This is the lower half of the mast on a crane-hung glass lifter. Heights are along its axis, from the level of the tilt pin, which lies 147 mm from that axis on the pane side.

- An upper mast, 50.8 mm square (±0.3), slides inside. Its lower end is at 420 mm, and two 11.9 mm pins running parallel to the tilt pin hold it at 492 and 562 mm.
- Two 8 mm plates, 60 mm apart, are fixed to the sides and carry the tilt pin. They reach up to 210 mm. Their lower edge starts at 141 mm on the operator's face and falls at about 45° toward the pane.
- With the pane flat, a cover swings underneath: keep everything above 65 mm.

The mast bends toward the pane with up to 1.3 kN m, doubled in test. It has to come apart by hand. We build 100 a year.

The inner mast and the 60 mm between the plates settle the section: square tube, 60 mm outside with a 4 mm wall, leaves a 52 mm bore. In telescoping precision tube that gives 0.3 to 0.9 mm of play a side, so the mast slides by hand. S355 is ample: 1.3 kN m / 14,500 mm³ = 90 MPa, and 180 MPa in test.

The foot is sawn at 45° to follow the plates' lower edge. It runs from 141 mm on the operator's face to 81 mm on the pane's face, which stays 16 mm above the cover's limit and gives the plates a long side face to weld to.

The top is cut square at 595 mm, so 175 mm of the inner mast is engaged. The two 12.2 mm cross holes go through the side walls at mid-width. Bending toward the pane leaves that line almost unstressed, so the holes cost little strength. Zinc plating follows the welding.

CAD program (CadQuery, mm):

```python
"""Mast tube."""

import cadquery as cq

OUTER = (60, 4, 8)
PIN_HOLE = 12.2
MAST_FOOT = 111
MAST_TOP = 595
MAST_PINS = (492, 562)

width, wall, radius = OUTER
bore = width - 2 * wall

inside = cq.Workplane("XY").rect(bore, bore).extrude(MAST_TOP).edges("|Z").fillet(radius - wall)

foot = (
    cq.Workplane("YZ")
    .polyline([(-width, MAST_FOOT + width), (-width, -width), (MAST_FOOT + width, -width)])
    .close()
    .extrude(width, both=True)
)

pins = (
    cq.Workplane("YZ")
    .pushPoints([(0, z) for z in MAST_PINS])
    .circle(PIN_HOLE / 2)
    .extrude(width / 2 + 2, both=True)
)

result = (
    cq.Workplane("XY")
    .rect(width, width)
    .extrude(MAST_TOP)
    .edges("|Z")
    .fillet(radius)
    .cut(inside)
    .cut(foot)
    .cut(pins)
)
```
